- Anchors the inner end of a trailing cable on its drum, with the terminal box where it is connected.
- Both sit in a bay 111 wide between two steel discs, on a drum core 356 across. All must stay within a radius of 360.
- Datum: the middle of the bay, on the core's surface; y runs along the cable's way.
- Cable clamp: 71 across the bay, 30 long, centred on y = 105, held by M6 screws at ±26.
- Terminal box: 5 kg, 168 long and 100 high, centred on y = -35. M6 screws at ±37 across and ±76 along.
- The cable lies level through both. It may pull with 1 kN, though turns left on the drum normally hold it.
- The drum turns at up to 150 degrees a second. 30 a year.

Clamp and box need one flat seat, so that the cable runs straight from one to the other. A plate laid tangent to the core gives that without bending or packing. It spans the full 111 mm between the discs and is welded to both, so the pull reaches the core only through the discs, not along the line where the plate touches it.

I make it 255 mm long, from y = -125 to 130, which carries both units with a margin beyond the outer screws. The box's outermost corner then lies 306 mm from the drum's axis, well within 360.

The thickness follows from the threads: 10 mm of S355 gives six M6 screws a full grip without nuts, which would be hard to reach between the discs. A pull of 1 kN is small for it. The plate is laser-cut, drilled and tapped.

CAD program (CadQuery, mm):

```python
"""Clamp bracket."""

import cadquery as cq

ENTRY_W = 111
CLAMP_Y = 105
CLAMP_SCREWS = [(-26, 0), (26, 0)]
JOINT_BOX_Y = -35
JOINT_BOX_SCREWS = [(x, y) for x in (-37, 37) for y in (-76, 76)]


def moved(points, by):
    return [(u + by[0], v + by[1]) for u, v in points]


CLAMP_BRACKET_T = 10


def make_clamp_bracket():
    """It lies on the core, across the bay; the cable comes from +y."""
    return (
        cq.Workplane("XY")
        .moveTo(-ENTRY_W / 2, -125)
        .lineTo(ENTRY_W / 2, -125)
        .lineTo(ENTRY_W / 2, 130)
        .lineTo(-ENTRY_W / 2, 130)
        .close()
        .pushPoints(moved(CLAMP_SCREWS, (0, CLAMP_Y)) + moved(JOINT_BOX_SCREWS, (0, JOINT_BOX_Y)))
        .circle(6 / 2)
        .extrude(CLAMP_BRACKET_T)
    )


result = make_clamp_bracket()
```
